This is the floor of a 45 kg electronics box on two posts. The box's rear end is a welded mild steel frame, and the rest is a cover that slides off forward.

From the middle of the floor's rear edge, forward and to each side, in mm:
- The back plate is at 0. The sides' inner faces are at ±434, welded frame up to 56 and sliding cover beyond.
- The cover's lip, 2 mm thick, lies under the floor's front and is held by M4 screws from below at (209, ±200).
- The post heads take M8 screws at (74, ±285), (74, ±380) and (19, ±285).
- Cables need 30 mm at (27, ±360), 24 mm at (25, ±416) and 14 mm at (101, 272).
- An antenna has an M10 stud at (109, 120).

The box pulls forward on each post with 44 N m when braking. 100 a year.

The floor joins the posts, the frame and the cover, and none of them needs a bend in it. It is one S235 plate, 4 mm thick, 223 mm deep and 868 wide, laser-cut and welded to the back and the frame.

Ahead of the welded frame it narrows by 1 mm on each side, so the cover slides over it without scraping its paint. The front corners are rounded to 3 mm to lead the cover on.

At 4 mm an M4 thread has one diameter of depth, so the lip screws need no nuts. At each post, 44 N m bends a strip 138 mm wide, of which the rear screw's hole and the 30 mm cable hole leave 104 mm. That gives about 160 MPa, two thirds of the steel's yield, before the welded frame helps.

The holes for posts, cables and antenna are cut with the outline. The M4 threads are cut after welding, so that they sit true to the cover.

The part in build123d (millimetres):

```python
"""Box floor. The middle of its rear edge is at x = -511, y = 0, and its underside at z = 1740. Forward is -x, and the brief's positive side is +y, on the right as one looks forward."""

import math
from build123d import *

PLANES = {"x": Plane.YZ, "y": Plane.XZ, "z": Plane.XY}
WAYS = {"+x": (1, 0, 0), "-x": (-1, 0, 0), "+y": (0, 1, 0), "-y": (0, -1, 0), "+z": (0, 0, 1), "-z": (0, 0, -1)}
ADD = Mode.ADD
CUT = Mode.SUBTRACT


def sin(angle):
    return math.sin(math.radians(angle))


def tan(angle):
    return math.tan(math.radians(angle))


def spot(axis, level, u, v):
    """The point at that level of an axis; u and v are the other two coordinates, in the order x, y, z."""
    return {"x": (level, u, v), "y": (u, level, v), "z": (u, v, level)}[axis]


def grid(us, vs):
    return [(u, v) for u in us for v in vs]


def both(size):
    return (-size, size)


def mirrored(corners, index=0):
    """Half an outline, and back along its mirror image in u (index 0) or v (index 1)."""
    return [*corners, *[tuple(-s if i == index else s for i, s in enumerate(c)) for c in corners[::-1] if c[index]]]


def outline(corners):
    """A face through corners (u, v), or (u, v, radius) where they are rounded."""
    points, runs, edges = [Vector(c[0], c[1]) for c in corners], [], []
    for i, (p, c) in enumerate(zip(points, corners)):
        if len(c) < 3 or not c[2]:
            runs.append([p])
            continue
        a, b = (points[i - 1] - p).normalized(), (points[(i + 1) % len(points)] - p).normalized()
        half = a.get_angle(b) / 2
        runs.append([p + a * (c[2] / tan(half)), p + (a + b).normalized() * (c[2] / sin(half) - c[2]), p + b * (c[2] / tan(half))])
    for run, following in zip(runs, runs[1:] + runs[:1]):
        if len(run) == 3:
            edges.append(Edge.make_three_point_arc(*run))
        if (following[0] - run[-1]).length > 1e-6:
            edges.append(Edge.make_line(run[-1], following[0]))
    return Face(Wire(edges))


def prism(axis, start, end, corners):
    face = PLANES[axis].location * (corners if isinstance(corners, Face) else outline(corners))
    return Solid.extrude(face.moved(Location(spot(axis, start, 0, 0))), spot(axis, end - start, 0, 0))


def pad(axis, start, end, corners, mode=ADD):
    """Extrudes an outline along an axis, from start to end."""
    add(prism(axis, start, end, corners), mode=mode)


def rods(axis, start, end, d, spots=((0, 0),), mode=ADD):
    add([Solid.make_cylinder(d / 2, abs(end - start), Plane(spot(axis, min(start, end), *s), z_dir=WAYS["+" + axis])) for s in spots], mode=mode)


def holes(axis, start, end, d, spots=((0, 0),)):
    rods(axis, start, end, d, spots, CUT)


CLEAR = {3: 3.4, 4: 4.5, 5: 5.5, 6: 6.6, 8: 9, 10: 11, 12: 13.5, 16: 17.5}
POST_X = -538
BOX_Y = 436
BOX_X = (-793, -508)
BOX_T = 2
BOX_SEAM = -567
BOX_CREASE = -742
BOX_FLOOR = (1740, 1744)
SIDE = BOX_Y - BOX_T
FLANGE_BOLTS = [(-585, 285), (-585, 380), (-530, 285)]
LIP_SCREWS = grid([-720], both(200))
POST_CAMERA = (272, 1593)
ANTENNA_AT = (-620, 120)
POST_LEAD = (POST_X, 360)
CAMERA_LEAD = (-612, POST_CAMERA[0])
DUCT_LEADS = grid([POST_X + 2], both(416))

back = BOX_X[1] - 3
with BuildPart() as floor:
    pad("z", *BOX_FLOOR, mirrored([(BOX_CREASE + 8, SIDE - 1, 3), (BOX_SEAM, SIDE - 1), (BOX_SEAM, SIDE), (back, SIDE)], 1))
    for side in both(1):
        holes("z", *BOX_FLOOR, CLEAR[8], [(x, side * y) for x, y in FLANGE_BOLTS])
        holes("z", *BOX_FLOOR, 30, [(POST_X, side * POST_LEAD[1])])
    holes("z", *BOX_FLOOR, 24, DUCT_LEADS)
    holes("z", *BOX_FLOOR, 4, LIP_SCREWS)
    holes("z", *BOX_FLOOR, 14, [CAMERA_LEAD])
    holes("z", *BOX_FLOOR, CLEAR[10], [ANTENNA_AT])

result = floor.part
```
